The 52 V bus bars of a drone need a weatherproof enclosure on the frame's flat deck, 60 a year. Zero is the middle of the bars, at deck height. They and their lugs fill 65 to each side, 110 fore and aft, and stand up to 42 high. The solid deck is 160 wide, the next box begins 119 forward, and the top plate is 76 up. Through the right side, seen from the front, come a 14 mm lead at 27 aft, 33.9 high, and eight 9 mm leads, 29.9 high, at 46, 61, 76 and 91 both fore and aft. The left side is the same, turned half round. Lugs are crimped on once a lead is through, and a rubber sheet outside each wall seals the leads. A flat 4 mm lid lies on a 3 mm foam gasket, which must be squeezed to 2 and no further.

The deck is already flat and closed, so it serves as the floor, and the box is only a wall, open above and below and set in sealant. It measures 148 x 228 x 44 with 2 mm walls, which clears the bars by 2 mm at the ends and stands 2 mm higher than the tallest lug.

Each side has nine holes, 2 mm larger than their leads. The rubber outside does the sealing, so the wall need not fit them closely. The webs between the 11 mm holes are still 4 mm wide.

Six bosses take thread-forming screws for the lid, at the corners and half way along. On each stands a collar 2 high. The lid comes to rest on these, so the foam is squeezed by a third. A collar has only 16 mm² of PA12, though, which yields at some 45 MPa, or 0.7 kN, and a screw driven hard pulls more. So each screw is stopped as soon as the lid sits on its collar.

At 60 a year a mould with slides for 18 side holes would not pay, so the box is printed from PA12 powder.

CAD program (CadQuery, mm):

```python
"""Power box."""

import cadquery as cq

PILOT, PILOT_CLEAR = 3.3, 4.7       # for 4.2 screws that form their thread in plastics
POWER_BOX = (148, 228, 44)
BOX_WALL = 2
LID_GAP = 2
LID_STOP_D = 6.5
BAR_T = 6.35
POST_H = 19.05
BATTERY_ROW = 27
ARM_ROWS = {-1: 46, 1: 76}
STACK_ROWS = {-1: 61, 1: 91}
LEAD_Z, LID_SCREWS = POST_H + BAR_T + 4.5, [(x, y) for x in (-69, 69) for y in (-109, 0, 109)]

POWER_LEADS = [(BATTERY_ROW, LEAD_Z + 4, 14), *[(pole * y, LEAD_Z, 9) for pole in (-1, 1) for rows in (ARM_ROWS, STACK_ROWS) for y in rows.values()]]


def rods(spots, z, d, height):
    """Upright cylinders that start at z; a negative height goes down."""
    return cq.Workplane("XY", origin=(0, 0, z)).pushPoints(spots).circle(d / 2).extrude(height)


def box_wall(size, screws):
    """The wall of a sealed box, with bosses and stop collars for its lid. It is set in elastic sealant on the deck, which is its floor."""
    w, l, h = size
    inside = cq.Workplane("XY").rect(w - 2 * BOX_WALL, l - 2 * BOX_WALL).extrude(h).edges("|Z").fillet(2)
    return (
        cq.Workplane("XY")
        .rect(w, l)
        .extrude(h)
        .edges("|Z")
        .fillet(4)
        .cut(inside)
        .union(rods(screws, 0, 9, h))
        .union(rods(screws, h, LID_STOP_D, LID_GAP))
        .cut(rods(screws, h + LID_GAP, PILOT_CLEAR, -LID_GAP))
        .cut(rods(screws, h, PILOT, -14))
    )


box = box_wall(POWER_BOX, LID_SCREWS)
for sx in (-1, 1):
    side = cq.Plane(origin=(sx * POWER_BOX[0] / 2, 0, 0), xDir=(0, sx, 0), normal=(sx, 0, 0))
    for y, z, d in POWER_LEADS:
        box = box.cut(cq.Workplane(side).center(y, z).circle((d + 2) / 2).extrude(-10))

result = box
```
